- Ties the rear of a grill burner to the floor casting; the burner's front only slides on its gas jet.
- Datum: an M5 tapped hole in an 11 mm boss, at the boss's top face.
- Burner: 28 mm tube, its axis 36 mm above the datum and its rearmost face 15 mm in front of it. In plan the tube curves away from there, at 92 mm outside radius.
- A 1 mm sheet tab of a heat shield goes on top, under the same screw.
- Rear wall: 20 mm behind the datum.
- Load: about 3 N of burner weight; allow 10 N for rough handling.
- 450 °C; 20,000 a year.

The burner's underside is 22 mm above its boss and its back 15 mm in front of the screw, so a simple angle joins them. I fold it from 1 mm stainless 304 sheet, pierced and blanked in the same die set, and weld it to the tube.

The upright stands against the tube's back and reaches 5 mm above its axis, so the line of contact is well inside the sheet. At 26 mm wide, the curved tube stands off only 0.9 mm at the edges, which the weld can bridge.

The flat leg runs 24 mm back from the tube and ends 9 mm behind the screw, clear of the wall. Its hole is 5.5 mm. Across that hole, 10 N x 15 mm / 3.4 mm³ = 44 MPa. The bend has an inside radius of one thickness.

CAD program (CadQuery, mm):

```python
"""Burner foot. y runs to the rear and z up; the origin is level with the burner's axis,
144 mm in front of the boss's tapped hole and 36 mm above the boss's top face."""

from math import cos, radians, sin
import cadquery as cq

SHEET = 1
PANEL_Y = -272
PANEL_Z = 48
PANEL_FACE = 40
PANEL_TILT = 45
KNOB_UP = 31
VALVE_DEPTH = 42
OUTLET_DROP = 12
OUTLET_L = 23
JET_SEAL = 1
BOSS_Z = 36
BURNER_D = 28
BURNER_REAR = 115
FOOT_W = 26
FOOT_L = 24


def facing(y, z, tilt, x=0):
    """A plane whose normal points to the front, and up by tilt."""
    return cq.Plane((x, y, z), (1, 0, 0), (0, -cos(radians(tilt)), sin(radians(tilt))))


def on_panel(x, up=KNOB_UP):
    y = PANEL_Y + up * cos(radians(PANEL_TILT))
    z = PANEL_Z + PANEL_FACE + up * sin(radians(PANEL_TILT))
    return cq.Workplane(facing(y, z, 90 - PANEL_TILT, x)).workplane(offset=SHEET / 2)


def on_valve(x):
    return on_panel(x).workplane(offset=-VALVE_DEPTH)


OUTLET = cq.Plane((0, 0, -OUTLET_DROP), (1, 0, 0), (0, cos(radians(PANEL_TILT)), -sin(radians(PANEL_TILT))))
JET_AT = OUTLET.toWorldCoords((0, 0, OUTLET_L + JET_SEAL))
JET_SEAT = on_valve(0).plane.toWorldCoords(JET_AT.toTuple())
BURNER_Z = JET_SEAT.z
FOOT_Y = BURNER_REAR + BURNER_D / 2
FOOT_SCREW_Y = FOOT_Y + FOOT_L - 9

z = BOSS_Z - BURNER_Z  # underside of the foot
foot = (
    cq.Workplane("YZ")
    .polyline([
        (FOOT_Y, 5),
        (FOOT_Y, z),
        (FOOT_Y + FOOT_L, z),
        (FOOT_Y + FOOT_L, z + SHEET),
        (FOOT_Y + SHEET, z + SHEET),
        (FOOT_Y + SHEET, 5),
    ])
    .close()
    .extrude(FOOT_W / 2, both=True)
)

# bend with an inside radius of one thickness
foot = foot.edges(cq.selectors.NearestToPointSelector((0, FOOT_Y + SHEET, z + SHEET))).fillet(SHEET)
foot = foot.edges(cq.selectors.NearestToPointSelector((0, FOOT_Y, z))).fillet(2 * SHEET)

screw_hole = cq.Workplane("XY", origin=(0, FOOT_SCREW_Y, z + SHEET / 2)).circle(2.75).extrude(SHEET, both=True)

result = foot.cut(screw_hole)
```
